- Swings by hand to lock or free the rear cover of a prosthetic forearm. The cover lifts off straight along Y.
- Datum: centre of the forearm's end face; Z to the hand, X to the thumb, Y to the back, mm.
- Forearm skin: oval 77 x 72 at z 0, straight to 58 x 57 at z 146. The lever may stand 8 over it.
- Pivot: on the skin at (34.4, -11.8, 29), axis square to it. A fixed sleeve, 3.5 across, stands from 0.4 to 3.4 over the skin, under an M2.5 button head 4.7 across. A wave washer, 8 across and 1.2 high when free, lies at its foot.
- Cover: the lever presses at (26.2, 19.6, 81). A 3.9 mm square window leads in from there along (-0.36, -0.86, 0.36) and ends 8.4 deep, with free room behind.
- One finger must shut and open it, with less than 10 N.
- 50 a year.

From pivot to tip the lever has to wind round an oval that also tapers, so it has no flat face to print on. Sintered PA12 needs none, and it bends well enough for a snap.

The arm follows the skin about 1.4 mm clear. It narrows from 8.4 to 6.6 mm and thins from 3.6 to 2.8 mm towards the tip. The hub is 8.5 mm across, and a 1.6 mm counterbore takes the screw's head. The screw clamps the sleeve, not the lever; the washer, squeezed to 0.7 mm, keeps the lever from rattling.

The clip lies along the tip's own path. A straight pull on the cover therefore meets it at an angle and can't draw it out. It is 3.6 mm wide, split by a 1.2 mm slit, with barbs 0.55 mm proud. Each 1.2 mm prong bends 0.4 mm over 7.5 mm, a strain of 1.3%, with about 2 N. I expect 4 N to shut it and 8 N to open it.

The part in CadQuery (millimetres):

```python
"""Lower right latch lever, about its own pivot and not the forearm's datum: the origin is on the skin, Z out along the pivot, Y the way the clip goes in."""

import math
import cadquery as cq

PLAY = 0.2  # a side, between printed pieces
M25_BORE = 5.0
ARM_LENGTH = 146
ARM_END, ARM_WRIST = (77, 72), (58, 57)  # width and depth
LATCH_Z = {"lower": 29, "upper": 68}
LATCH_FROM, LATCH_TO, LATCH_RISE = -20, 38, 52  # degrees round the forearm at hub and tip, and the tip's height over the hub
LATCH_HUB_D, LATCH_TIP_D = 8.5, 7
LATCH_UNDER, LATCH_OVER = 1.1, 5  # the hub's faces, over the shell
LATCH_ARM = ((8.4, 1.3, 4.9), (6.6, 1.5, 4.3))  # width, inner and outer face at hub and tip
LATCH_SINK = 1.6
SLEEVE_D = 3.5
CLIP_WIDE = 3.6
CLIP_THICK = 3
CLIP_SLIT, CLIP_ROOT, CLIP_CATCH, CLIP_LONG = 1.2, 1.4, 8.4, 11.2  # the last three from the skin inward
CLIP_BARB, CLIP_LAND, CLIP_NOSE = 0.55, 0.3, 3.1


def polar(radius, degrees):
    return radius * math.cos(math.radians(degrees)), radius * math.sin(math.radians(degrees))


def spot(place, x=0, y=0, z=0):
    return cq.Vector((place * cq.Location((x, y, z))).toTuple()[0])


def way(place, x=0, y=0, z=0):
    return spot(place, x, y, z) - spot(place)


def arm_half(z, inset=0):
    return [(end + (wrist - end) * z / ARM_LENGTH) / 2 - inset for end, wrist in zip(ARM_END, ARM_WRIST)]


def on_arm(side, degrees, z):
    """A place on the forearm's skin, Z out of it and Y up its slope; degrees count from the side towards the back."""
    (a, b), (c, s) = arm_half(z), polar(1, degrees)
    here = cq.Vector(side * a * c, b * s, z)
    a_up, b_up = arm_half(z + 1)
    up = cq.Vector(side * a_up * c, b_up * s, z + 1) - here
    across = cq.Vector(-side * a * s, b * c, 0) * side
    out = across.cross(up)
    return cq.Location(cq.Plane(here, up.cross(out), out))


def latch_place(side, level, share=0):
    """The skin under a latch lever, from its hub (0) to its tip (1)."""
    return on_arm(side, LATCH_FROM + (LATCH_TO - LATCH_FROM) * share, LATCH_Z[level] + LATCH_RISE * share)


def latch_clip(side, level):
    """The clip lies along the tip's own path, Z the way it goes in and X along the pivot, so that a pull on the cover can't lift it out."""
    pivot, tip = latch_place(side, level), spot(latch_place(side, level, 1))
    axis, arm = way(pivot, z=side), tip - spot(pivot)
    turn = cq.Location((0, 0, 0), axis.toTuple(), math.degrees(CLIP_LONG / arm.cross(axis).Length))
    ahead = spot(turn, *arm.toTuple())
    return cq.Location(cq.Plane(tip, way(pivot, z=1), ahead - arm))


def lever_place(side, level):
    """A lever's pivot, with Y the way its clip goes in."""
    pivot = latch_place(side, level)
    out = way(pivot, z=1)
    return cq.Location(cq.Plane(spot(pivot), way(latch_clip(side, level), z=1).cross(out), out))


level = "lower"


def along(share):
    return lever_place(1, level).inverse * latch_place(1, level, share)


sections = []
for share in (k / 6 for k in range(7)):
    wide, under, over = (hub + (tip - hub) * share for hub, tip in zip(*LATCH_ARM))
    out, ahead = way(along(share), z=1), spot(along(share + 0.01)) - spot(along(share - 0.01))
    plane = cq.Plane(spot(along(share)), out, ahead - out * ahead.dot(out))
    sections.append(cq.Workplane(plane).center((under + over) / 2, 0).rect(over - under, wide).val())
arm = cq.Workplane(obj=cq.Solid.makeLoft(sections))

# The pad and the clip under the tip
pad = cq.Workplane(cq.Plane(along(1))).circle(LATCH_TIP_D / 2).extrude(LATCH_ARM[1][2] + 0.15)

side, crest = CLIP_WIDE / 2, CLIP_CATCH + CLIP_BARB
half = [(side, -side), (side, CLIP_CATCH), (side + CLIP_BARB, crest), (side + CLIP_BARB, crest + CLIP_LAND), (CLIP_NOSE / 2, CLIP_LONG)]
clip_place = lever_place(1, level).inverse * latch_clip(1, level) * cq.Location((0, 0, 0), (1, 0, 0), 90)
clip = (
    cq.Workplane(cq.Plane(clip_place))
    .polyline(half + [(-x, y) for x, y in reversed(half)])
    .close()
    .extrude(CLIP_THICK / 2, both=True)
    .moveTo(0, CLIP_LONG)
    .slot2D(2 * (CLIP_LONG - CLIP_ROOT + CLIP_SLIT / 2), CLIP_SLIT, 90)
    .cutThruAll()
)

lever = (
    cq.Workplane("XY", origin=(0, 0, LATCH_OVER))
    .circle(LATCH_HUB_D / 2)
    .extrude(LATCH_UNDER - LATCH_OVER)
    .union(arm)
    .union(pad)
    .union(clip)
    .pushPoints([(0, 0)])
    .cboreHole(SLEEVE_D + PLAY, M25_BORE, LATCH_SINK, depth=LATCH_OVER)
)

result = lever
```
